- Carries one wheel's axle under the base plate of a small indoor robot.
- Datum: the axle axis and the block's inboard face.
- Two flanged ball bearings, 8 × 16 × 5 mm with an 18 × 1.1 mm flange, sit with their outer faces 0 and 17 mm from the datum face.
- The base's underside is 38.5 mm above the axis. In a line 6 mm outboard of the datum face it has 4.5 mm holes at ±19 mm and 3.1 mm holes for 3 mm dowels at ±9 mm.
- The tyre's middle is 32 mm outboard and the floor 52.5 mm below the axis. Stay within 45 mm below the axis.
- Wheel load: 50 N upward, with 20 N sideways at the floor.
- Dry indoor use. Two a year.

The wheel overhangs the outer bearing by 17.5 mm, and the bearing centres are 12 mm apart. The inner bearing therefore carries (50 × 17.5 + 20 × 52.5) / 12 = 160 N and the outer one 210 N, which is modest for their size.

Alignment matters more than strength, so both bearings share one bore, 0.01 mm tight on their outer rings. A recess in each face takes a flange and fixes the bearing's depth.

I mill the block from 6061. A 12 mm plate is enough for the hanger, and only a 24 mm boss grows to the full 17 mm. That leaves 2.8 mm of wall around the outboard recess.

The top edge has two M4 threads, 11 mm deep, and two tight dowel holes. The loads tilt the block with about 3.1 N m. Across half its thickness that is some 260 N a screw, easily held by M4. The plate reaches 38.5 mm below the axis, and a 3 mm oil hole crosses it between the bearings.

The part in build123d (millimetres):

```python
"""Bearing block. One bore takes both bearings; the flange of each stops in a recess, with its shield outward."""

from build123d import *

sides = (-1, 1)
pitch = {3: 0.5, 4: 0.7, 8: 1.25}
mouth_chamfer = 0.3
press = 0.02  # comes off a hole that grips a dowel
bearing_grip = 0.01  # comes off a bearing's seat (M7)
dowel_d = 3
dowel_depth = 6
dowel_hole = dowel_d - press
tyre_bore, tyre_cord = 95, 5  # an O-ring 90 x 5, as it is stretched on the rim
axle_z = tyre_bore / 2 + tyre_cord
base_thickness = 3
base_top = 94
base_under = base_top - base_thickness
hanger_width, hanger_screw_y = 48, 19
hanger_dowel_y, hanger_thread = 9, 11
hanger_top = base_under - axle_z
block_thickness = 12
block_drop = 38.5
block_corner = 8
boss_d, block_length = 24, 17
axle_bearing, race_flange = (8, 16, 5), (18, 1.1)  # F688Z
axle_seat = axle_bearing[1] - bearing_grip
flange_recess = race_flange[0] + 0.4
oil_hole = 3
on_floor = (Align.CENTER, Align.CENTER, Align.MIN)
hanging = (Align.CENTER, Align.CENTER, Align.MAX)


def half_section(*points):
    """Half of a turned outline, as (radius, z), to revolve about Z."""
    with BuildSketch(Plane.XZ) as half:
        Polygon(*points, align=None)
    return half.sketch


def blind_hole(d, depth):
    """A hole with the drill's point, down from the origin."""
    with BuildPart() as hole:
        revolve(half_section((0, 0), (d / 2, 0), (d / 2, -depth), (0, -depth - 0.3 * d)), Axis.Z)
    return hole.part


def core_depth(d, depth):
    return depth + 4 * pitch[d]


def tapped_hole(d, depth):
    """A blind thread with the core hole that runs on below it, down from the origin."""
    with BuildPart() as hole:
        Cylinder(d / 2, depth, align=hanging)
        add(blind_hole(d - pitch[d], core_depth(d, depth)))
    return hole.part


def facing(origin, way):
    """A place whose z points along way."""
    return Plane(origin, z_dir=way).location


def hanger_profile(drop, corner):
    """A plate that hangs from the base, about the wheel axis."""
    with BuildSketch() as profile:
        with Locations((0, -drop)):
            Rectangle(hanger_width, drop + hanger_top, align=(Align.CENTER, Align.MIN))
        if corner:
            fillet(profile.vertices().group_by(Axis.Y)[0], corner)
    return profile.sketch


with BuildPart() as block:
    extrude(hanger_profile(block_drop, block_corner), amount=block_thickness)
    Cylinder(boss_d / 2, block_length, align=on_floor)
    Hole(axle_seat / 2)
    with Locations(facing((0, 0, block_length), (0, 0, 1)), facing((0, 0, 0), (0, 0, -1))):
        Hole(flange_recess / 2, race_flange[1])
    chamfer(block.edges().filter_by(lambda e: e.is_closed).group_by(SortBy.RADIUS)[0], mouth_chamfer)
    with Locations(*[facing((s * hanger_screw_y, hanger_top, block_thickness / 2), (0, 1, 0)) for s in sides]):
        add(tapped_hole(4, hanger_thread), mode=Mode.SUBTRACT)
    with Locations(*[facing((s * hanger_dowel_y, hanger_top, block_thickness / 2), (0, 1, 0)) for s in sides]):
        add(blind_hole(dowel_hole, dowel_depth), mode=Mode.SUBTRACT)
    with Locations(facing((0, 0, block_length / 2), (1, 0, 0))):
        Cylinder(oil_hole / 2, hanger_width, mode=Mode.SUBTRACT)

result = block.part
```
